The electronics of an underwater vehicle sit in a round bottle with a cap at each end. This is its tube.

Requirements:

- It works at 150 m in sea water, 1.5 MPa outside and air inside.
- Both caps have spigots 147.9 mm across, with two 2 mm O-rings in grooves 144.8 mm across, 7 and 14 mm from the flange. The flanges are 166 mm across and stand 276 mm apart.
- Each cap has six M3 screws on a circle of 154 mm. The bottle is fed with 400 V, and these screws, set with conductive paste, earth the tube to the caps.
- Up to about 230 W of heat comes from soft pads on the bore and must reach the sea.
- Two cradles are cut to suit the outside, which may not exceed the flanges.
- The tube draws off over the electronics for service, so the bore must not cut the O-rings.

240 a year.

Aluminium carries the heat and stands the sea once it is anodised. The tube is turned and bored from thick tube, half from each end.

The O-rings want a bore of 148 mm, which squeezes them by a fifth. The outside is 160. A wall of 6 mm has a hoop stress of 1.5 × 160 / 12 = 20 MPa, and as a long ring it would buckle at about 2 × 69,000 / 0.89 × (6/154)³ = 9 MPa, six times the sea's pressure.

The screws need the wall too: an M3 hole on a 154 mm circle leaves 1.5 mm of metal on each side, and 1 mm at the bore's widened mouth. They are small because the sea presses the caps on; they only hold at the surface. Their threads are 10 mm deep and blind, so they open no path past the seals. They also earth the tube, and anodising insulates, so the threads are masked for it and stay bare. They lie outside the O-rings, where the sea would eat bare aluminium round a stainless screw, so the paste must fill them, and the zinc anodes on one cap protect them through the screws.

Both ends of the bore open to 149 mm over 1.5 mm, which leads the O-rings in.

The part in FreeCAD (millimetres):

```python
"""Bottle tube. z runs along the axis from the outer face of one cap's 12 mm flange, so the tube lies from z = 12 to 288."""

import math
import FreeCAD as App
import Part
from FreeCAD import Vector

Z = Vector(0, 0, 1)
PITCH = {3: 0.5, 4: 0.7, 5: 0.8, 6: 1, 8: 1.25, 10: 1.5, 12: 1.5, 14: 2, 16: 1.5}  # M12 and M16 are fine threads


def polar(radius, angle):
    return Vector(radius * math.cos(math.radians(angle)), radius * math.sin(math.radians(angle)), 0)


BOTTLE_D = 160
BOTTLE_BORE = 148
BOTTLE_LONG = 300
CAP_FLANGE = 12
CAP_SCREWS = [polar(77, 60 * k) for k in range(6)]


def drill(shape, places, d, depth):
    """Holes from places given as (point, direction into the piece)."""
    return shape.cut([Part.makeCylinder(d / 2, depth, point, way) for point, way in places])


def tap(shape, places, d, depth):
    """A blind thread, with the core hole that the tap needs under it."""
    shape = drill(shape, places, d, depth)
    return drill(shape, places, d - PITCH[d], depth + 2 * PITCH[d])


def half_section(*steps):
    """The section of a round piece, from corners given as (diameter, z)."""
    points = [Vector(d / 2, 0, z) for d, z in steps]
    return Part.Face(Part.makePolygon(points + points[:1]))


end = BOTTLE_LONG - CAP_FLANGE
section = half_section((BOTTLE_BORE + 1, CAP_FLANGE), (BOTTLE_D, CAP_FLANGE), (BOTTLE_D, end), (BOTTLE_BORE + 1, end), (BOTTLE_BORE, end - 1.5), (BOTTLE_BORE, CAP_FLANGE + 1.5))
tube = section.revolve(Vector(0, 0, 0), Z, 360)

places = [(p + Vector(0, 0, CAP_FLANGE), Z) for p in CAP_SCREWS]
places += [(p + Vector(0, 0, end), Vector(0, 0, -1)) for p in CAP_SCREWS]
result = tap(tube, places, 3, 10)
Part.show(result)
```
